On top of a welding cage, a hoist is shifted horizontally by turning an M12 screw. This part holds the screw's head end to the mast, an upright 80 mm square steel tube with a closed top. The screw's axis is horizontal, square to the mast's rear face, in the middle of the tube's width and 30 mm above its top. A 24 mm washer bears on each side of the part, one under the screw's head and one under a lock nut, and the screw must turn freely. It pushes or pulls with up to 2 kN. The place is outdoors; 12 are needed a year.

The screw needs a stiff ear that rises above the mast and takes thrust both ways. A flat plate welded to the mast's rear face is enough, so it is laser-cut from 12 mm S235 with no bends.

The plate is 40 mm wide and 90 mm high. The hole's centre is 20 mm below the top edge, which leaves 8 mm of plate round the washer. Below the hole 70 mm remain: 30 to reach the mast's top, and 40 that lap its face for the weld.

Thrust bends the plate where it leaves the mast: 2 kN × 30 mm = 60 N m on a section of 40 × 12 mm gives 63 MPa. The hole is 13.5 mm, so the M12 screw turns freely in it with 0.75 mm of play all round, and the two washers hold it along its axis only.

The model, in CadQuery:

```python
"""Screw post."""

import cadquery as cq

SCREW_POST = (40, 90, 12)
CLEAR = {3: 3.4, 4: 4.5, 5: 5.5, 6: 6.6, 8: 9, 10: 11, 12: 13.5}


def screw_lug(size):
    """A lug for the hoist's screw, which is the z axis; y is up. The lower end of its face at z = 0 is welded to the mast."""
    wide, long, t = size
    return (
        cq.Workplane("XY")
        .center(0, (wide - long) / 2)
        .rect(wide, long)
        .extrude(t)
        .edges("|Z")
        .fillet(3)
    )


result = screw_lug(SCREW_POST).cut(
    cq.Workplane("XY").circle(CLEAR[12] / 2).extrude(SCREW_POST[2])
)
```
